Inside a robot arm's elbow, a 38 mm square motor hangs from the front wall on two 10 mm posts, and this part joins motor to posts, 300 a year. Seen from the front, with the driven pulley's axis as datum (u sideways, v up), the motor's centre is at u 3, v −49, with a 17 mm pilot 2 mm high and four M3 threads on a 45 mm circle at 45°; the posts stand at u ±25, v −49, each with an M4 screw coming through from the wall. The belt pulls up to 100 N upwards, 20 mm in front of the motor's face, the whole unit slides 0.75 mm up and down to tension it, and the room ends at v −71, narrowing left of u −20.5 to v −66 to −42.

This is a flat part with holes, so it is laser cut and then tapped. I choose 4 mm S235: the M4 screws get nearly six turns of thread in the plate itself, with no nuts to hold inside the elbow. The plate is zinc plated.

The outline follows the holes. Round the motor screws the corners have a 4.5 mm radius, which leaves 2.7 mm of steel beside each 3.6 mm hole, and round the post threads 5.5 mm. On the left the plate necks in sharply to a single ear, from v −54.5 to −43.5, because a straight edge would run into the narrow part of the room. Its lowest point is v −69.5, so it can still slide down by 0.75 mm.

A 17.3 mm hole takes the motor's pilot. The tension adjustment stays in the wall's slots, so every hole here is round.

CAD program (FreeCAD, mm):

```python
"""Elbow motor plate."""

import math
import FreeCAD as App
import Part
from FreeCAD import Vector


def arcs(outline):
    """Centre, radius, start, middle and end of each arc."""
    heads = [math.atan2(b[1] - a[1], b[0] - a[0]) - math.asin((b[2] - a[2]) / math.dist(a[:2], b[:2])) for a, b in zip(outline, outline[1:] + outline[:1])]
    found = []
    for (u, v, r), come, go in zip(outline, heads[-1:] + heads, heads):
        turn = (go - come) % math.tau if r > 0 else -((come - go) % math.tau)
        found.append(((u, v), r, *[(u + r * math.sin(t), v - r * math.cos(t)) for t in (come, come + turn / 2, come + turn)]))
    return found


def sketch(outline):
    bends = [[Vector(u, v, 0) for u, v in arc[2:]] for arc in arcs(outline)]
    edges = []
    for a, b in zip(bends, bends[1:] + bends[:1]):
        edges += [Part.Arc(*a).toShape(), Part.LineSegment(a[2], b[0]).toShape()]
    return Part.Face(Part.Wire(edges))


def polar(r, angle, centre=(0, 0)):
    return centre[0] + r * math.cos(math.radians(angle)), centre[1] + r * math.sin(math.radians(angle))


def circle_of(pcd, count, start=0, centre=(0, 0)):
    return [polar(pcd / 2, start + 360 * k / count, centre) for k in range(count)]


MOTOR_PILOT = 17
MOTOR_PCD = 45
M3_CLEAR = 3.4
POST_THREAD = 4

MOTOR_PLATE = 4
J4_MOTOR = (3, -49)
J4_POSTS = [(-25, -49), (25, -49)]
J4_PLATE = [(19, -65, 4.5), (25, -49, 5.5), (19, -33, 4.5), (-13, -33, 4.5), (-19.5, -41.5, -2), (-25, -49, 5.5), (-19.5, -56.5, -2), (-13, -65, 4.5)]

holes = [
    (MOTOR_PILOT + 0.3, [J4_MOTOR]),
    (M3_CLEAR + 0.2, circle_of(MOTOR_PCD, 4, 45, J4_MOTOR)),
    (POST_THREAD, J4_POSTS),
]

piece = sketch(J4_PLATE).extrude(Vector(0, 0, MOTOR_PLATE))
for d, places in holes:
    for x, y in places:
        piece = piece.cut(Part.makeCylinder(d / 2, MOTOR_PLATE + 2, Vector(x, y, -1)))

result = piece
Part.show(result)
```
